Battery current in an electric drone is shared among four motor controllers by two conductors, one for each pole, in a sealed bay. Both poles use the same pattern, one turned end for end. Along the conductor, from its middle, the battery's M6 lug sits at -13.5 mm. M5 lugs for the controllers sit at -53.5, -29.5, 40.5 and 64, and one for 17 A of auxiliary supply at 74.5. Plastic posts below take 3.5 mm screws at -74.5 and 22. Each controller draws up to 88 A at 52 V. The two conductors' centre lines are 17 mm apart, and one lies 5 mm higher. There is no room behind them for nuts. Yearly need: 60,000.

With no room for nuts, the conductor itself must hold the lug screws. That sets its thickness at 6 mm, which gives an M5 screw 6 mm of thread. Copper flat of 12 × 6 mm comes ready in that size, so the bar is only sawn to 159 mm, drilled and tapped.

The battery's lug lies between the two pairs of controllers, so no section carries all the current. At the nearest M5 hole on the busier side, (12 - 5) × 6 = 42 mm² is left for at most 2 × 88 + 17 = 193 A, or 4.6 A/mm².

At 12 mm wide, two bars 17 mm apart keep 5 mm of air between their sides. The ends stand 5 mm beyond the centres of the last holes. Tin plating keeps the lug faces from oxidising. Since the hole pattern is the same for both poles, one part number covers them.

The part in FreeCAD (millimetres):

```python
"""Bus bar."""

import FreeCAD as App
import Part
from FreeCAD import Vector

BAR = (12, 159, 6)
BAR_SCREW_Y, BATTERY_LUG_Y, FEED_LUG_Y, ARM_LUG_Y = (22, -74.5), -13.5, 74.5, (-53.5, 64, -29.5, 40.5)  # on the minus bar
ARM_LUG = (5, 9, 1.5, 6, 4.5, 22)
BATTERY_LUG = (6, 15, 3, 12, 8.5, 27)


def drilled(y, d):
    """A hole of diameter d through the bar."""
    return Part.makeCylinder(d / 2, BAR[2] + 2, Vector(0, y, -BAR[2] - 1))


BAR_HOLES = [*[drilled(y, 4) for y in BAR_SCREW_Y],
             *[drilled(y, d) for d, spots in ((ARM_LUG[0], (*ARM_LUG_Y, FEED_LUG_Y)), (BATTERY_LUG[0], (BATTERY_LUG_Y,))) for y in spots]]

bar = Part.makeBox(*BAR, Vector(-BAR[0] / 2, -BAR[1] / 2, -BAR[2]))
bar = bar.cut(BAR_HOLES)

result = bar
Part.show(result)
```
